- Stiffens the rubber wiper at each end of a linear-guide block and spreads the screw force over it.
- Datum: rail centre line and ball plane.
- Lies on a plastic cap's outer face: 23.6 mm wide, from −2.5 to +6.8 mm.
- Straddles a rail 12 mm wide with its top at +2.4 mm. The plate must never touch the rail, and rubber needs room between them.
- Two M1.6 screws with 90° countersunk heads at ±6.2 mm, +4.7 mm; head tops 1 mm above the cap. Each clamps with about 125 N.
- Oil passes at the centre, +4.7 mm, through a 0.8 mm hole in the rubber.
- At height 0, a 0.4 mm spring wire lies in a groove in the cap on each side and must be kept in.
- Rubber is moulded round the plate and must not peel off.
- Dust and oil; 200,000 a year.

A flat part with holes, at 200,000 a year, is a stamping. I take 0.3 mm stainless 304 strip, which needs no plating before the rubber goes on.

The opening is 13.8 mm wide and reaches up to +3.3 mm. That keeps steel 0.9 mm from the rail on the flanks and top, with room for rubber over the edge. The outline stops 0.5 mm inside the cap's edge, so rubber covers it there too. The legs still pass over the wire grooves and shut the wires in.

Six 0.8 mm holes, countersunk to 1.15 mm on the back, let the rubber flow through and form heads. These key it in place without relying on adhesion.

The 1.8 mm screw holes are coined to the cone of the heads, so the screws clamp on steel and not on soft rubber. A third 1.8 mm hole clears the oil passage. All outline corners have a 0.5 mm radius for the punch.

The model, in build123d:

```python
"""Seal plate."""

from build123d import *

RAIL_W = 12
RAIL_H = 8
RAIL_TOP = 2.4  # above the balls
RAIL_FOOT = RAIL_TOP - RAIL_H
HEIGHT, BED_GAP = 13, 3
BODY_TOP, BODY_BOTTOM = RAIL_FOOT + HEIGHT, RAIL_FOOT + BED_GAP
ROOT_R = 0.5
END_THREAD = {"d": 1.6, "pitch": 0.35, "depth": 3.4, "drilled": 4.7}
SCREW_Y, SCREW_Z = 6.2, 4.7
CAP_W = 23.6
CAP_TOP, CAP_BOTTOM = BODY_TOP - 0.6, BODY_BOTTOM + 0.1
SCREW_HOLE_D = 1.8
PLATE_T, PLATE_INSET, PLATE_GAP = 0.3, 0.5, 0.9  # steel plate in the back of the rubber wiper, on which the screws seat
ANCHORS = [(8.2, -0.8), (8.2, 1.8), (3, 4.7)]  # y, z of the holes through which the rubber keys into the plate
ANCHOR_D, ANCHOR_HEAD_D = 0.8, 1.15
HEAD_H = 0.96
HEAD_X = 1  # top of the head, above the cap
SEAT_R = END_THREAD["d"] / 2 + HEAD_H  # its cone, carried on up to that height


def pair(y, z=0):
    """A place in a cross-section and its mirror image."""
    return [(y, z), (-y, z)]


with BuildPart() as plate:
    with BuildSketch(Plane.YZ) as outline:
        with Locations((0, (CAP_TOP + CAP_BOTTOM) / 2)):
            Rectangle(CAP_W - 2 * PLATE_INSET, CAP_TOP - CAP_BOTTOM - 2 * PLATE_INSET)
        Rectangle(RAIL_W + 2 * PLATE_GAP, 2 * (RAIL_TOP + PLATE_GAP), mode=Mode.SUBTRACT)
        fillet(outline.vertices(), ROOT_R)
    extrude(amount=PLATE_T)
    with Locations(Plane.YZ.offset(HEAD_X)):
        with Locations(pair(SCREW_Y, SCREW_Z)):
            CounterSinkHole(SCREW_HOLE_D / 2, SEAT_R, counter_sink_angle=90)
        with Locations((0, SCREW_Z)):
            Hole(SCREW_HOLE_D / 2)
    with Locations(Plane((0, 0, 0), x_dir=(0, -1, 0), z_dir=(-1, 0, 0))):
        with Locations([place for y, z in ANCHORS for place in pair(y, z)]):
            CounterSinkHole(ANCHOR_D / 2, ANCHOR_HEAD_D / 2, counter_sink_angle=90)

result = plate.part
```
